- Guards the two rotors on one side of a 120 g toy quadcopter, and carries the upright hoops that it lands on.
- Datum: each rotor's axis at the body seam, z up. Axes are 135 mm apart; arms run inboard at 45 degrees to the line between them.
- Pod: flat top at z 6.5, with a 1.7 mm washer-head screw 5.5 mm outboard. A 4 mm collar turns on the axis; the motor tower stands inboard.
- Arm: two 3.0 mm sockets 52.5 mm inboard, ±2.3 mm aside, floors at z 3.2. The arm's top is at z 8.3 there. A 1.4 x 4 mm screw comes up through one.
- Blades: radius 47 mm, lowest at z 19.5, tip undersides at z 23.5.
- Hoop: two 6 mm long clips for a 2.3 mm rod, at radius 53, z 22.5, square to the arm. They must not slide.
- Loads: level landing at 1.5 m/s; 2 N sideways on a hoop; blades untouched.
- 200,000 a year.

One moulding for two rotors lets the rings brace each other through two 2 mm arcs. PP bends far and springs back. The tool parts on the rings' plane and dips along the spokes, so it needs no slides.

Each ring is 2.3 mm rod at a radius of 53 mm, 5 mm outside the blades. It has three supports, nearly evenly spaced: two spokes, 59 degrees either side of the outboard line, and a post inboard. The spokes start from a curved saddle on the pod that leaves the motor tower free. They run level under the blades, then rise 4 mm clear of the tips. A landing bends them most at the saddle, 44 mm in from the ring. They are 3 mm thick from there through the knee, and taper to 2.1 mm.

The post is two 2.8 mm pegs joined by a web, which stops it twisting. Small beads on the ring, either side of each clip, keep the hoop from sliding.

The part in build123d (millimetres):

```python
"""Guard frame. Both rings of one side, about the point midway between their rotors."""

import math
from build123d import *

ROTOR_PITCH = 135
DRAFT = 0.7
PLAY = 0.1
POD_TOP = 6.5
SMALL_SCREW = (1.4, 4, 2.7, 1.2)
GUARD_SCREW = (1.7, 7, 4.6, 1.5)
PILOT = 0.8
SCREW_PLAY = 0.3
RING_R = 53
ROD_D = 2.3
RING_Z = 22.5
LINK_R = 37
LINK_D = 2
SPOKE_D, SPOKE_TIP_D, SPOKE_ANGLE, SPOKE_KNEE, SPOKE_BEND, SPOKE_HEEL, HEEL_BEND = 3, 2.1, 59, 29, 20, (51.3, 20.5), 4
SADDLE_R, SADDLE_BORE_R, SADDLE_H, SADDLE_ANGLE, GUARD_SCREW_X = 8.6, 3.1, 3.2, 80, 5.5
SPOKE_Z = POD_TOP + SADDLE_H / 2
POST_X, PEG_Y, PEG_D, PEG_Z, POST_WEB, POST_FOOT = -52.5, 2.3, 2.8, 3.2, 1.2, 8.6
CLIP_L = 6
BEAD_D = 3.2
BEAD_L = 1.2
SLOPE = math.tan(math.radians(DRAFT))


def boss(d, tip, root, x=0, y=0):
    """A drafted pin, boss or cored hole: d across at the height tip, wider toward root."""
    way = Plane((x, y, tip), z_dir=(0, 0, root - tip))
    return Solid.make_cone(d / 2, d / 2 + SLOPE * abs(root - tip), abs(root - tip), way)


def rib(x0, x1, y0, y1, tip, root):
    """A drafted rib or pocket: x0 to x1 by y0 to y1 at the height tip, wider toward root."""
    x0, x1, y0, y1 = *sorted((x0, x1)), *sorted((y0, y1))
    rims = [Wire.make_polygon([(x0 - g, y0 - g, z), (x1 + g, y0 - g, z), (x1 + g, y1 + g, z), (x0 - g, y1 + g, z)])
            for z, g in ((tip, 0), (root, SLOPE * abs(root - tip)))]
    return Solid.make_loft(rims, ruled=True)


def turned(outline, corners=()):
    """A body of revolution about z from its (radius, height) outline; corners: (point's number, fillet radius)."""
    with BuildPart() as part:
        with BuildSketch(Plane.XZ) as half:
            Polygon(*outline, align=None)
            for k, radius in corners:
                fillet(half.vertices().sort_by_distance((*outline[k], 0))[0], radius)
        revolve(axis=Axis.Z)
    return part.part


def pilot(screw, mouth, end, x=0, y=0):
    """The cored hole that a tapping screw cuts its thread in, from the height of its mouth, with a lead-in, to that of its end."""
    depth, way = abs(end - mouth), math.copysign(1, end - mouth)
    r = screw[0] * PILOT / 2 + 0.02
    outline = [(0, -0.5), (r + 0.25, -0.5), (r + 0.25, 0), (r, 0.3), (r - SLOPE * depth, depth), (0, depth)]
    return Pos(x, y, mouth) * turned([(a, way * b) for a, b in outline])


def spoke_line():
    """A spoke's centre line in the XZ plane: level, then rising 4 mm clear of the blades' tips, and turning up into the ring."""
    corners = [(SADDLE_R - 2, 0, SPOKE_Z), (SPOKE_KNEE, 0, SPOKE_Z), (SPOKE_HEEL[0], 0, SPOKE_HEEL[1]), (RING_R, 0, RING_Z)]
    with BuildLine() as line:
        FilletPolyline(*corners, radius=(SPOKE_BEND, HEEL_BEND))
    return line.wire()


def spoke():
    """Of full thickness from the saddle, where a landing bends it most, through its knee, and tapering from there to the ring."""
    level, knee, rise, heel, end = spoke_line().edges().sort_by(Axis.X)
    section = lambda edge, t, d: Face(Wire.make_circle(d / 2, Plane(edge @ t, x_dir=(0, 1, 0), z_dir=edge % t)))
    with BuildPart() as part:
        sweep(section(level, 0, SPOKE_D), Wire([level, knee]))
        loft([section(rise, 0, SPOKE_D), section(rise, 1, SPOKE_TIP_D)])
        sweep(section(heel, 0, SPOKE_TIP_D), Wire([heel, end]))
    return part.part


def rod_arc(radius, d, start, end):
    """A round rod bent about z from one angle to another."""
    return Rot(0, 0, start) * Solid.revolve(Face(Wire.make_circle(d / 2, Plane((radius, 0, 0), x_dir=(0, 0, 1), z_dir=(0, 1, 0)))), end - start, Axis.Z)


GUARD_RINGS = [Pos(0, side * ROTOR_PITCH / 2, 0) * Rot(0, 0, side * 45) for side in (-1, 1)]

spokes = [Rot(0, 0, side * SPOKE_ANGLE) * spoke() for side in (-1, 1)]
bead_angle, bead_start = math.degrees(BEAD_L / RING_R), math.degrees((CLIP_L / 2 + 2 * PLAY) / RING_R)
with BuildPart() as cage:
    with Locations((0, 0, RING_Z)):
        Torus(RING_R, ROD_D / 2)
        add([rod_arc(RING_R, BEAD_D, a, a + bead_angle) for clip in (-90, 90) for a in (clip + bead_start, clip - bead_start - bead_angle)])
    with BuildSketch(Plane.XZ):  # the saddle on the pod cap
        with Locations(((SADDLE_R + SADDLE_BORE_R) / 2, SPOKE_Z)):
            RectangleRounded(SADDLE_R - SADDLE_BORE_R, SADDLE_H, 0.5)
    add(Rot(0, 0, -SADDLE_ANGLE) * revolve(axis=Axis.Z, revolution_arc=2 * SADDLE_ANGLE, mode=Mode.PRIVATE))
    add(spokes)
    add(boss(GUARD_SCREW[0] + SCREW_PLAY, POD_TOP - 1, POD_TOP + SADDLE_H + 1, GUARD_SCREW_X), mode=Mode.SUBTRACT)
    post = turned([(0, PEG_Z), (PEG_D / 2 - 0.15, PEG_Z), (PEG_D / 2, PEG_Z + 0.4), (PEG_D / 2 + SLOPE * (RING_Z - PEG_Z), RING_Z), (PEG_D / 2 - 0.5, RING_Z + 0.6), (0, RING_Z + 0.6)])
    add([Pos(POST_X, y) * post for y in (-PEG_Y, PEG_Y)])
    add(rib(POST_X - POST_WEB + 0.2, POST_X + 0.2, -PEG_Y, PEG_Y, POST_FOOT, RING_Z))
    add(pilot(SMALL_SCREW, PEG_Z, PEG_Z + SMALL_SCREW[1], POST_X, PEG_Y), mode=Mode.SUBTRACT)
reach = math.sqrt((RING_R + LINK_R) ** 2 - (ROTOR_PITCH / 2) ** 2)
spread = math.degrees(math.atan2(ROTOR_PITCH / 2, reach)) - 2
with BuildPart() as part:
    add([ring * cage.part for ring in GUARD_RINGS])
    add([Rot(0, 0, turn) * Pos(-reach, 0, RING_Z) * rod_arc(LINK_R, LINK_D, -spread, spread) for turn in (0, 180)])

result = part.part
```
